This lid closes the gear room of a miniature servo, guides its output shaft, stops its travel and fastens it to the model. Heights are from the servo's base; x = 0 is mid-length.

- Lower body: seam at z = 10.5, outline 16 × 8.2, locating rim 14.7 × 6.9, 0.4 high.
- Mounting: plate under the seam, two 1.4 screws 19.7 apart along x.
- Output at x = 3.9: gear Ø6.1 up to z = 15.9; collar Ø4.4 and a 30° wide peg of 3.2 radius up to z = 16.82; journal Ø3.92 above. An arm hub, Ø5.3, turns from z = 18 up.
- Pin at x = 0: Ø0.8, top at z = 16.9; its gear is Ø6.3 up to z = 13.4 and Ø2.7 up to z = 16.
- Lower gears that reach into the lid: Ø6.6 at x = 0 up to z = 10.8; Ø6.5 at x = 3.9 from z = 11.1 to 11.75; the motor's pinion, Ø1.7, at x = -3.9 up to z = 11.8.
- Four Ø0.8 thread-forming screws at x = ±6.85, y = ±2.9, tips at z = 12.85.

Travel is 100° each way from peg toward +x; stall torque 19 mN m. Low mass matters. Walls need 0.6 to fill. Yearly need: 300,000.

A full-height box would carry plastic over empty space, so the lid follows the gears. The shoulder is at 14.7 and slopes to 13.3 at the far end. Only a Ø7.9 turret, with a Ø4.6 lobe over the pin, rises to 17.5. Walls are 0.6 except round the pilot holes and the pin, in moulded nylon, parted under the ears so that one core forms the room, bearing and pilot holes.

The shaft runs in a 3.96 bore. A low ring lengthens it to 0.9 and ends at 17.8, clear of the arm hub. The pin's head sits in a blind 0.81 hole. The boss round it, Ø1.8, is only 0.5 thick and must grow to Ø2.1, which gives 0.65.

Two lugs hang 0.85 from the ceiling and begin 115° from +x: 100° of travel plus half the peg. Contact is 0.77 × 0.9 at 2.75 radius, so stall gives 19 / 2.75 = 6.9 N, or 10 MPa.

The ears are 0.8 thick, with 1.7 holes and a small cove at the root. The case screws form their threads in 0.62 pilots. Toward the room their bosses are only 0.44 thick, where 0.6 is needed to fill. They must grow from 0.75 to 0.91 in radius: the two at the far end from just above the rim, the other two only above z = 12, since the Ø6.5 gear passes 0.13 from them. Below that, 0.44 remains a miss and a risk of short shots, which only a smaller gear or screws further out would end.

The pilots are 2.5 deep: they end at z = 13.0, 0.15 beyond the screws' tips, and the sloping roof leaves 0.6 over the two at the far end, which is needed to fill. Pilots 2.9 deep would leave only 0.23 there.

The model, in CadQuery, still has the pin's boss at Ø1.8 and the screws' bosses at 0.75 in radius:

```python
"""Top case."""

from math import acos, cos, radians, sin, sqrt, tan
import cadquery as cq

LENGTH, WIDTH, CORNER = 16, 8.2, 0.5
WALL = 0.6  # the thinnest that nylon fills
DRAFT = 0.5
EDGE, TOP_EDGE = 0.25, 0.3  # radii of the edges
FIT = 0.05  # a side, between the parts of the case
PLAY = 0.1  # where pieces must not bind, whatever the moulds' scatter
LEAD_IN = 0.15
HIGH_SEAM = 10.5
SHOULDER, NOSE, SLOPE_X = 14.7, 13.3, -4  # the top falls from the shoulder to the motor end
EAR_SPAN, EAR_WIDTH, EAR_THICK, EAR_SIDE, EAR_CORNER = 23, 7.7, 0.8, 9.8, 0.8
EAR_HOLE, EAR_PITCH = 1.7, 19.7
TURRET_D, LOBE_D, LOBE_BLEND, TURRET_TOP = 7.9, 4.6, 3, 17.5
RING_D, RING_TOP = 5, 17.8
BOSS_D, BOSS_LENGTH, BOSS_X, BOSS_TOP = 2.3, 2.8, -0.5, 18
DIMPLE_D, DIMPLE_DEEP, DIMPLE_X = 0.9, 0.15, -0.9
CEILING = TURRET_TOP - WALL
SCREW_D = 0.8
SCREW_X = 6.85
SCREW_Y = 2.9
SCREW_PILOT = 0.62
PILOT_DEEP = 2.5  # clears the screws' tips and leaves 0.6 of sloping roof at the far end
PILOT_END = 0.3
SCREW_BOSS_R = 0.75
CENTRES = 3.9
PIN_X = 0
OUTPUT_X = CENTRES
TRAVEL = 100
AXLE_D = 0.8
LID_PLAY = 0.08
GEAR_3_TOP = 16
PIN_LENGTH = 8
PIN_Z = 8.9
PIN_BOSS_D = 1.8
PIN_PLAY = 0.01
JOURNAL_D = 3.92
JOURNAL_PLAY = 0.04
COLLAR_D = 4.4
PEG_ANGLE = 30
LUG_ANGLE = 30
LUG_HIGH = 0.85
SCREWS = [(i * SCREW_X, j * SCREW_Y) for i in (-1, 1) for j in (-1, 1)]


def level(z):
    return cq.Workplane("XY", origin=(0, 0, z))


def underside(z):
    """A workplane that faces down, for holes drilled upwards."""
    return cq.Workplane(cq.Plane((0, 0, z), (1, 0, 0), (0, 0, -1)))


def polar(r, angle):
    return r * cos(angle), r * sin(angle)


def drafted(outline, inset, low, high):
    """An outline at the height low, drawn to the height high; it narrows on the way."""
    narrowing = (high - low) * tan(radians(DRAFT))
    wires = [outline(low, inset).val(), outline(high, inset + narrowing).val()]
    return cq.Workplane(obj=cq.Solid.makeLoft(wires, True))


def room_outline(z, inset):
    """The inside of the case, less a boss in each corner."""
    x, y = LENGTH / 2 - inset, WIDTH / 2 - inset
    boss_r = SCREW_BOSS_R + inset - WALL
    bx, by = SCREW_X - boss_r, SCREW_Y - boss_r
    return (
        level(z)
        .moveTo(x, -by)
        .lineTo(x, by)
        .lineTo(SCREW_X, by)
        .tangentArcPoint((bx, SCREW_Y), relative=False)
        .lineTo(bx, y)
        .lineTo(-bx, y)
        .lineTo(-bx, SCREW_Y)
        .tangentArcPoint((-SCREW_X, by), relative=False)
        .lineTo(-x, by)
        .lineTo(-x, -by)
        .lineTo(-SCREW_X, -by)
        .tangentArcPoint((-bx, -SCREW_Y), relative=False)
        .lineTo(-bx, -y)
        .lineTo(bx, -y)
        .lineTo(bx, -SCREW_Y)
        .tangentArcPoint((SCREW_X, -by), relative=False)
        .close()
    )


def turret_outline(z, inset):
    """The turret over the output gear and its lobe over the gear pin."""
    big, small, blend = TURRET_D / 2 - inset, LOBE_D / 2 - inset, LOBE_BLEND + inset
    to_big, to_small = big + blend, small + blend
    angle = acos((to_small ** 2 + CENTRES ** 2 - to_big ** 2) / (2 * to_small * CENTRES))
    pin, output = cq.Vector(PIN_X, 0), cq.Vector(OUTPUT_X, 0)
    centre = pin + cq.Vector(*polar(to_small, angle))
    a = pin + (centre - pin) * (small / to_small)
    b = output + (centre - output) * (big / to_big)
    return (
        level(z)
        .moveTo(a.x, a.y)
        .threePointArc((PIN_X - small, 0), (a.x, -a.y))
        .tangentArcPoint((b.x, -b.y), relative=False)
        .threePointArc((OUTPUT_X + big, 0), (b.x, b.y))
        .tangentArcPoint((a.x, a.y), relative=False)
        .close()
    )


def sector_outline(workplane, inner, outer, start, end):
    angles = [radians(a) for a in (start, (start + end) / 2, end)]
    return (
        workplane
        .moveTo(*polar(inner, angles[0]))
        .threePointArc(polar(inner, angles[1]), polar(inner, angles[2]))
        .lineTo(*polar(outer, angles[2]))
        .threePointArc(polar(outer, angles[1]), polar(outer, angles[0]))
        .close()
    )


def above_slope(inset):
    """All that lies above the sloping roof."""
    fall = cq.Vector(NOSE - SHOULDER, 0, SLOPE_X + LENGTH / 2).normalized()
    origin = cq.Vector(SLOPE_X, 0, SHOULDER) - fall * inset
    return cq.Workplane(cq.Plane(origin, (0, 1, 0), fall)).rect(20, 20).extrude(5)


room = (
    drafted(room_outline, WALL, HIGH_SEAM, SHOULDER - WALL)
    .cut(above_slope(WALL))
    .union(drafted(turret_outline, WALL, SHOULDER - WALL, CEILING))
    .faces(">Z").edges().fillet(PLAY)
)

top = (
    level(HIGH_SEAM)
    .placeSketch(cq.Sketch().rect(LENGTH, WIDTH).vertices().fillet(CORNER))
    .extrude(SHOULDER - HIGH_SEAM, taper=DRAFT)
    .cut(above_slope(0))
)
# all the edges of the roof but the crease at the shoulder
top = (
    top.edges()
    .filter(lambda e: e.BoundingBox().zmin > NOSE - EDGE and abs(e.Center().x - SLOPE_X) > 0.1)
    .fillet(TOP_EDGE)
)

# turret, with the ring round the shaft and the boss over the pin
top = (
    top.union(drafted(turret_outline, 0, SHOULDER - TOP_EDGE, TURRET_TOP))
    .faces(">Z").edges().fillet(TOP_EDGE)
)
ring = level(TURRET_TOP).center(OUTPUT_X, 0).circle(RING_D / 2).extrude(RING_TOP - TURRET_TOP)
boss = level(TURRET_TOP).center(BOSS_X, 0).slot2D(BOSS_LENGTH, BOSS_D).extrude(BOSS_TOP - TURRET_TOP)
top = top.union(ring).union(boss).faces(">Z").edges().fillet(LEAD_IN)
top = top.cut(level(BOSS_TOP).center(DIMPLE_X, 0).circle(DIMPLE_D / 2).extrude(-DIMPLE_DEEP))

# ears
ears = (
    level(HIGH_SEAM)
    .moveTo(-EAR_SIDE, -EAR_WIDTH / 2)
    .lineTo(EAR_SIDE, -EAR_WIDTH / 2)
    .threePointArc((EAR_SPAN / 2, 0), (EAR_SIDE, EAR_WIDTH / 2))
    .lineTo(-EAR_SIDE, EAR_WIDTH / 2)
    .threePointArc((-EAR_SPAN / 2, 0), (-EAR_SIDE, -EAR_WIDTH / 2))
    .close()
    .extrude(EAR_THICK)
    .edges("|Z").fillet(EAR_CORNER)
)
ear_holes = level(HIGH_SEAM).rarray(EAR_PITCH, 1, 2, 1).circle(EAR_HOLE / 2).extrude(EAR_THICK)
top = top.union(ears.cut(ear_holes))
root = LENGTH / 2 - (EAR_THICK + 2 * EDGE) * tan(radians(DRAFT))
ear_top = HIGH_SEAM + EAR_THICK
bulge = EDGE * (1 - sqrt(0.5))
for side in (-1, 1):  # a cove where each ear meets the body
    cove = (
        cq.Workplane("XZ")
        .moveTo(side * (root - EDGE), ear_top - EDGE)
        .lineTo(side * (root + EDGE), ear_top - EDGE)
        .lineTo(side * (root + EDGE), ear_top)
        .threePointArc((side * (root + bulge), ear_top + bulge), (side * root, ear_top + EDGE))
        .lineTo(side * (root - EDGE), ear_top + EDGE)
        .close()
        .extrude(WIDTH / 2 - CORNER, both=True)
    )
    top = top.union(cove)
top = top.cut(room)

# the output's bearing, the seat of the gear pin, the stops and the screws' pilot holes
top = (
    top.copyWorkplane(underside(CEILING))
    .pushPoints([(OUTPUT_X, 0)])
    .cskHole(JOURNAL_D + JOURNAL_PLAY, JOURNAL_D + JOURNAL_PLAY + LEAD_IN, 90, RING_TOP - CEILING)
)
top = top.union(
    level(CEILING).center(PIN_X, 0).circle(PIN_BOSS_D / 2).extrude(-(CEILING - GEAR_3_TOP - LID_PLAY))
)
top = (
    top.copyWorkplane(underside(GEAR_3_TOP + LID_PLAY))
    .pushPoints([(PIN_X, 0)])
    .cskHole(AXLE_D + PIN_PLAY, AXLE_D + 2 * LEAD_IN, 90, PIN_Z + PIN_LENGTH + PLAY - GEAR_3_TOP)
)
stop = TRAVEL + PEG_ANGLE / 2
for start in (stop, -stop - LUG_ANGLE):
    lug = sector_outline(
        level(CEILING).center(OUTPUT_X, 0),
        COLLAR_D / 2 + PLAY, (TURRET_D - WALL) / 2, start, start + LUG_ANGLE,
    ).extrude(-LUG_HIGH)
    top = top.union(lug)
top = (
    top.copyWorkplane(underside(HIGH_SEAM))
    .pushPoints(SCREWS)
    .cskHole(SCREW_PILOT, SCREW_D + FIT, 90, PILOT_DEEP - PILOT_END)
)
for x, y in SCREWS:
    tip = cq.Vector(x, y, HIGH_SEAM + PILOT_DEEP - PILOT_END)
    top = top.cut(cq.Workplane(obj=cq.Solid.makeCone(SCREW_PILOT / 2, SCREW_PILOT / 4, PILOT_END, tip)))

result = top
```
